Beside a camera slider's motor, four thin leads end at a panel socket for the controller's cable. Design the housing that covers the leads and holds the socket. Datum: motor axis, z = 0 at the motor's mounting face, with the motor behind it.

The motor's side lies at x = 21 and ends at z = -34. The leads leave it at z = -27, spread to y = ±9. At z = 0 a bracket ear, 23 wide and reaching x = 39, brings two M3 screws at (30.5, ±6) that enter 6.2 mm.

The socket faces away from the ear, on the axis x = 29.5. It goes in from behind. Its M10 x 0.75 thread has a flat 4.3 from the axis, on the side away from the motor, and leaves 3 mm for the panel under its nut. Behind the panel, the socket, its board (13 wide, from x = 21.4 to 34) and plug take 18.5 mm, and the leads need 5 more to turn.

Plugs are pushed in by hand. 1,500 a year.

One block of 6061 is milled into a box that is open only toward the motor, which closes it. The leads and the socket with its board go in through that side. At this number a milled part needs no mould.

The cap matches the ear: 23 wide and out to x = 39. It starts at x = 21.4, so 0.4 remains to the motor.

The socket's panel is 3 mm thick, as the thread allows. Its hole is 10.2 with a flat, which sets the socket's key and stops it from turning as the nut is tightened.

The end at the ear is 7 mm thick and holds the M3 threads for 6.2 of screw. Between the two ends the room is 24 long, for the 23.5 that socket, plug and leads need. It is 19 wide inside 2 mm walls. Its corner radius of 3.2 lets a 6 mm cutter clear the 15.6 depth.

CAD program (OpenSCAD, mm):

```openscad
// Socket cap.

$fn = 96;
eps = 0.01;

M3 = [3, 0.5, 2.5, 3.4];
M10_FINE = [10, 0.75, 9.2, 10.2];
LEAD_IN = 0.3;
SEAT_R = 1.6;
MOTOR_WIDTH = 42;
MOTOR_LENGTH = 34;
UNIT_R = 2;
EAR_REACH = 39;
EAR_WIDTH = 23;
CAP_GAP = 0.4;
CAP_WALL = 2;
CAP_FRONT = 3;
CAP_BACK = 7;
CAP_ROOM_R = 3.2;
CAP_SCREW_X = 30.5;
CAP_SCREW_Y = 6;
SOCKET_X = 29.5;
SOCKET_FLAT = 4.3;
PLUG_PLAY = 0.1;

module plain_holes(mouths, d, depth) {
    for (p = mouths)
        translate([p[0], p[1], -depth])
            cylinder(h = depth + eps, d = d);
}

module countersinks(mouths, d, depth) {
    for (p = mouths)
        translate([p[0], p[1], -depth])
            cylinder(h = depth + eps, r1 = d / 2 - depth, r2 = d / 2 + eps);
}

// Holes with a lead-in chamfer.
module led_holes(mouths, d, depth) {
    plain_holes(mouths, d, depth);
    countersinks(mouths, d + 2 * LEAD_IN, 2 * LEAD_IN);
}

CAP_SCREWS = [for (y = [-CAP_SCREW_Y, CAP_SCREW_Y]) [CAP_SCREW_X, y]];
CAP_X = MOTOR_WIDTH / 2 + CAP_GAP;
CAP_ROOM = [MOTOR_LENGTH - CAP_FRONT - CAP_BACK, EAR_WIDTH - 2 * CAP_WALL];
CAP_ROOM_DEPTH = EAR_REACH - CAP_WALL - CAP_X;
CAP_ROOM_Z = -CAP_BACK - CAP_ROOM[0] / 2;

module cap_outline() {
    hull() {
        translate([CAP_X, -EAR_WIDTH / 2])
            square([EAR_REACH - CAP_X - UNIT_R, EAR_WIDTH]);
        for (side = [-1, 1])
            translate([EAR_REACH - UNIT_R, side * (EAR_WIDTH / 2 - UNIT_R)])
                circle(UNIT_R);
    }
}

module cap_room() {
    offset(r = CAP_ROOM_R)
        square([CAP_ROOM[1] - 2 * CAP_ROOM_R, CAP_ROOM[0] - 2 * CAP_ROOM_R], center = true);
}

// The screw holes break through only the flat of the room's ceiling, not its rounded corners.
module screw_openings() {
    flat = CAP_ROOM[1] - 2 * CAP_ROOM_R + 2 * eps;
    intersection() {
        translate([0, 0, -eps])
            plain_holes(CAP_SCREWS, M3[0], CAP_BACK);
        translate([CAP_X, -flat / 2, -CAP_BACK - 2 * eps])
            cube([CAP_ROOM_DEPTH, flat, CAP_BACK]);
    }
}

// Its flat clocks the socket's key and keeps the socket from turning.
module socket_hole() {
    r = M10_FINE[3] / 2;
    translate([SOCKET_X, 0])
        offset(r = SEAT_R) offset(delta = -SEAT_R)
            intersection() {
                circle(r);
                translate([-2 * r, -2 * r])
                    square([2 * r + SOCKET_FLAT + PLUG_PLAY, 4 * r]);
            }
}

difference() {
    translate([0, 0, -MOTOR_LENGTH])
        linear_extrude(MOTOR_LENGTH)
            cap_outline();
    translate([CAP_X - eps, 0, CAP_ROOM_Z])
        rotate([90, 0, 90])
            linear_extrude(CAP_ROOM_DEPTH + eps)
                cap_room();
    translate([0, 0, -MOTOR_LENGTH - eps])
        linear_extrude(CAP_FRONT + 2 * eps)
            socket_hole();
    led_holes(CAP_SCREWS, M3[0], CAP_BACK);
    screw_openings();
}
```
